At a manipulator's elbow, a forearm of 80 x 80 mm tube is carried on top of an upright spindle. Design the round piece between them, with all heights taken from the top of the spindle's head. The head is 96 mm in diameter and 18 thick, with six M10 threads on a 76 mm circle and a 50 mm pilot that stands 15 mm up. The forearm, coped to 120 mm, is welded on from -4 to 76. A brake plate is welded opposite, from 17 to 32, with ribs up to 72. A fixed disc with a 142 mm bore has its top at -10. The joint carries 1.8 kN m of bending and 330 N m of braking. A 120 mm lid with three M5 screws on a 107 mm circle keeps dust out. 150 a year.

The forearm starts below the spindle's head face, so this piece has to reach both over the head and down round it. I turn it from thick S355 tube: 120 mm outside, from -12 to 84. That leaves 8 mm above and below the forearm for its fillet welds.

A floor 16 mm thick sits on the head, centred by its 50 mm bore. Six M10 screws go through 11 mm holes. Bending loads the worst one with about 4 x 1,800 / (6 x 0.076) = 16 kN.

Below the floor a skirt, bored to 98 mm, clears the head by 1 mm all round. Its foot dips into the fixed disc's bore with 11 mm to spare. Above, a 96 mm bore leaves a 12 mm wall and lets the screw heads and a key in. The lid's three M5 threads go into that wall, drilled 12 mm deep after welding.

The model, in CadQuery:

```python
"""Elbow hub. It sits on the spindle's head, and its skirt reaches down round it. z = 0 lies 20 mm below the top of that head."""

from math import cos, radians, sin
import cadquery as cq

CLEAR = {4: 4.5, 5: 5.5, 6: 6.6, 8: 9, 10: 11, 12: 13.5, 16: 17.5, 20: 21}
LEAD, EDGE = 1, 0.5                 # chamfers: lead-ins, other edges
SWIVEL_D = 120
SWIVEL_HEAD_Z = (2, 20)
SWIVEL_PILOT = (50, 15)
SWIVEL_PCD = 76
SWIVEL_SCREWS = 6
LID_PCD = 107
LID_SCREWS = 3
LID_TAP = 12
FOREARM_HIGH = 80
FOREARM_Z = 56
WELD_LAND = 8                       # over and under the forearm, for its 6 mm fillets
HUB_FOOT, HUB_TOP = FOREARM_Z - FOREARM_HIGH / 2 - WELD_LAND, FOREARM_Z + FOREARM_HIGH / 2 + WELD_LAND
HUB_FLOOR, HUB_BORE, HUB_SKIRT = 16, 96, 98


def ring_of(pcd, count, start=0):
    return [(pcd / 2 * cos(radians(start + k * 360 / count)), pcd / 2 * sin(radians(start + k * 360 / count))) for k in range(count)]


def half_section(*steps):
    """Half section of a round piece from its corners (diameter, z), each with its chamfer if it has one."""
    points = []
    for k, (d, z, *cut) in enumerate(steps):
        here = cq.Vector(d / 2, z)
        beside = [cq.Vector(s[0] / 2, s[1]) for s in (steps[k - 1], steps[(k + 1) % len(steps)])]
        points += [here + (p - here).normalized() * cut[0] for p in beside] if cut else [here]
    return cq.Workplane("XZ").polyline([(p.x, p.y) for p in points]).close()


SWIVEL_HOLES = ring_of(SWIVEL_PCD, SWIVEL_SCREWS, 30)
LID_HOLES = ring_of(LID_PCD, LID_SCREWS, 60)

seat, pilot = SWIVEL_HEAD_Z[1], SWIVEL_PILOT[0]
hub = half_section((pilot, seat, LEAD), (HUB_SKIRT, seat), (HUB_SKIRT, HUB_FOOT, LEAD), (SWIVEL_D, HUB_FOOT, EDGE), (SWIVEL_D, HUB_TOP, EDGE), (HUB_BORE, HUB_TOP, EDGE),
                   (HUB_BORE, seat + HUB_FLOOR), (pilot, seat + HUB_FLOOR)).revolve(360, (0, 0, 0), (0, 1, 0))
hub = (
    hub.copyWorkplane(cq.Workplane("XY", origin=(0, 0, seat + HUB_FLOOR)))
    .pushPoints(SWIVEL_HOLES)
    .hole(CLEAR[10], HUB_FLOOR)
)
hub = (
    hub.copyWorkplane(cq.Workplane("XY", origin=(0, 0, HUB_TOP)))
    .pushPoints(LID_HOLES)
    .hole(5, LID_TAP)
)

result = hub
```
